We need the link between a plastic main gear and the freewheel inside it, for a small electric helicopter; 150 a year.

Start from the freewheel's lower end, z = 0. It is a drawn-cup roller clutch, 32 mm outside and 30 mm long, and its thin shell depends on a stiff, tight housing. It turns on a 25 mm steel sleeve. The gear's web is 8 mm thick with its lower face at z = 9.5. It has a 42 mm bore and six 4.5 mm holes on a 52 mm circle.

Drive torque peaks at 46 N m. The gear has to run true to the clutch, and must be replaceable when worn. A separately turning gear's screw heads end 4.8 mm below z = 0. Above, a collar that turns with the mast begins at z = 30.5. Keep the mass low.

The clutch's shell is only as round and stiff as what it is pressed into. I turn the hub from 7075-T6, which is light and strong, and bore it to 31.95 mm, a 0.05 mm press on the 32 mm shell. The wall round it is 5 mm.

The hub is exactly as long as the clutch, 30 mm, which leaves 0.5 mm to the collar above. A 62 mm flange, 6 mm thick, ends at z = 9.5 and carries the web from below. Above it the outside is 41.95 mm and centres the gear in its 42 mm bore. Bore, centring seat and the flange's upper face are turned in one clamping, so the gear runs true to the clutch.

Six M4 threads go through the flange on the 52 mm circle. At 46 N m each screw's share is 46 / 0.026 / 6 = 295 N, and a worn gear comes off by undoing them. The flange is drilled and tapped in a jig.

The part in CadQuery (millimetres):

```python
"""Gear hub. The clutch's lower end, z = 0 in the brief, lies at z = 361.5 here."""

import cadquery as cq

LEAD_IN = 0.5
MAIN_GEAR_Z = 358
MAIN_FACE = 34
GEAR_WEB = 8
CLUTCH, CLUTCH_Z, CLUTCH_SEAT = (25, 32, 30), 361.5, 31.95  # roller clutch HFL2530; its drawn cup wants a tight seat in light metal
GEAR_HUB_D = 42
GEAR_FLANGE = 62
MAIN_BOLTS = 52


def turned(outer, inner):
    """A turned piece from its profiles of (diameter, z)."""
    section = [(d / 2, z) for d, z in outer + inner[::-1]]
    return cq.Workplane("XZ").polyline(section).close().revolve(360, (0, 0, 0), (0, 1, 0))


def bore_profile(d, low, high, edge=0.3):
    return [(d + 2 * edge, low), (d, low + edge), (d, high - edge), (d + 2 * edge, high)]


WEB_DEEP = (MAIN_FACE - GEAR_WEB) / 2  # the web stands in the middle of the rim
WEB_Z = MAIN_GEAR_Z + WEB_DEEP
GEAR_HUB_OUT = [(GEAR_HUB_D - 1, CLUTCH_Z), (GEAR_HUB_D, CLUTCH_Z + 0.5), (GEAR_HUB_D, WEB_Z - 6), (GEAR_FLANGE, WEB_Z - 6), (GEAR_FLANGE, WEB_Z)]
GEAR_HUB_OUT += [(GEAR_HUB_D - 0.05, WEB_Z), (GEAR_HUB_D - 0.05, CLUTCH_Z + CLUTCH[2] - 0.5), (GEAR_HUB_D - 1, CLUTCH_Z + CLUTCH[2])]
GEAR_HUB_IN = bore_profile(CLUTCH_SEAT, CLUTCH_Z, CLUTCH_Z + CLUTCH[2], LEAD_IN)

hub = turned(GEAR_HUB_OUT, GEAR_HUB_IN)
bolt_holes = (
    cq.Workplane("XY", origin=(0, 0, WEB_Z))
    .polarArray(MAIN_BOLTS / 2, 0, 360, 6)
    .circle(4 / 2)
    .extrude(-6)
)

result = hub.cut(bolt_holes)
```
